Under a plotter's deck two flat cables, 7.5 mm wide and lying one on the other, roll in a loop as the bridge travels 215 mm. They need a floor to roll on, and they must never touch the drive belt beside them.

Datum is the front one of two pillars that hang from the deck; the other is 150 mm behind it. Both end 6 mm above the table with M3 threads facing down. The cable lane's middle is 11 mm outboard of the pillars. The lower strand touches down as far as 11.5 mm ahead of the datum, and the cables come in from the inboard side 170 mm behind it. A cable clamp needs an M3 thread 105 mm behind the datum and 1.5 mm inboard. The belt's near face is 32.5 mm outboard, from 13.5 to 19.5 mm high. A moving arm passes above with cables at 23.5 mm. The arm's own cable clamp hangs below them, down to 19.35 mm, and reaches 27 mm outboard. 1,500 a year.

The floor carries almost no weight, and only 6 mm is left above the table, so thin sheet is the choice: 1 mm steel, laser-cut, with one long bend.

The floor hangs under the two pillars, so its top is at 6 mm and its underside at 5 mm. The button heads below still clear the table by more than 3 mm. It is 210 mm long, from 15 mm ahead of the front pillar to 45 mm behind the rear one. That covers the loop's farthest touchdown and the place where the cables come in.

Along the outboard edge the sheet turns up into a wall, which also stiffens the floor lengthwise. The wall's top is 20 mm above the table, just over the belt's upper edge and 3.5 mm below the cables on the arm. It stands 2.5 mm from the belt and 2 mm outboard of the arm's clamp, which hangs lower than the wall's top.

The clamp's screw needs more thread than 1 mm sheet can give, so a self-clinching M3 nut is pressed into a 4.2 mm hole.

CAD program (FreeCAD, mm):

```python
"""Cable shelf. The loop of the flat cables rolls on its floor, and its wall shuts the belt off.

x runs rearward, y outboard, and z up from the floor's underside, 5 mm above the table. The datum, the front pillar, is at x = 55, y = 149.
"""

import math

import FreeCAD as App
import Part
from FreeCAD import Vector

THIN, THIN_R = 1, 1
CORNER_R = 2
CLEAR_M3 = 3.4
SMALL_CLINCH_HOLE = 4.2
DECK_Z = 33
DECK_SLOT_FROM = 32
DECK_SLOT_TO = 281.5
BRIDGE_X = 251.5
UPRIGHT_WIDTH = 26
UPRIGHT_TOE = 21.5
BRIDGE_RANGE = (DECK_SLOT_FROM + UPRIGHT_TOE - BRIDGE_X, DECK_SLOT_TO - UPRIGHT_WIDTH / 2 - BRIDGE_X)
PILLAR_LENGTH = 15
RIBBON_LANE_Y = 160
FINGER_WIDTH = 8
FINGER_FOOT = 7
FINGER_NECK = 5
FINGER_REACH = (FINGER_FOOT + FINGER_WIDTH) / 2 + FINGER_NECK  # from the cable clamp's screw to the middle of the cables
SHELF_X, SHELF_Y, SHELF_TOP, SHELF_STANDOFF = (40, 250), (142, 179), 20, 12
SHELF_Z = DECK_Z - SHELF_STANDOFF - PILLAR_LENGTH
SHELF_POSTS = [(x, 149) for x in (55, 205)]
ARM_CLAMP_X = -1
SHELF_CLAMP_X = BRIDGE_X + sum(BRIDGE_RANGE) / 2 + ARM_CLAMP_X  # the loop is fixed at the middle of its travel


outer, length = THIN + THIN_R, SHELF_X[1] - SHELF_X[0]
bend_y = SHELF_Y[1] - outer
wall_top = outer + SHELF_TOP - SHELF_Z - THIN_R


def point(y, z):
    """A point of the profile, at the shelf's front end."""
    return Vector(SHELF_X[0], y, z)


def bend(radius):
    """The quarter arc from the floor up to the wall."""
    d = radius * math.sqrt(0.5)
    return Part.Arc(point(bend_y, outer - radius), point(bend_y + d, outer - d), point(bend_y + radius, outer)).toShape()


# floor, bend and wall in one profile
profile = Part.Wire([
    Part.makeLine(point(SHELF_Y[0], 0), point(bend_y, 0)),
    bend(outer),
    Part.makeLine(point(SHELF_Y[1], outer), point(SHELF_Y[1], wall_top)),
    Part.makeLine(point(SHELF_Y[1], wall_top), point(SHELF_Y[1] - THIN, wall_top)),
    Part.makeLine(point(SHELF_Y[1] - THIN, wall_top), point(SHELF_Y[1] - THIN, outer)),
    bend(THIN_R),
    Part.makeLine(point(bend_y, THIN), point(SHELF_Y[0], THIN)),
    Part.makeLine(point(SHELF_Y[0], THIN), point(SHELF_Y[0], 0)),
])
shelf = Part.Face(profile).extrude(Vector(length, 0, 0))

# the free corners of the floor and the wall: the only edges as short as the sheet is thick
corners = [e for e in shelf.Edges if abs(e.Length - THIN) < 1e-6]
shelf = shelf.makeFillet(CORNER_R, corners)

holes = [Part.makeCylinder(CLEAR_M3 / 2, THIN + 2, Vector(x, y, -1)) for x, y in SHELF_POSTS]
holes.append(Part.makeCylinder(SMALL_CLINCH_HOLE / 2, THIN + 2, Vector(SHELF_CLAMP_X, RIBBON_LANE_Y - FINGER_REACH, -1)))
shelf = shelf.cut(holes)

result = shelf
Part.show(result)
```
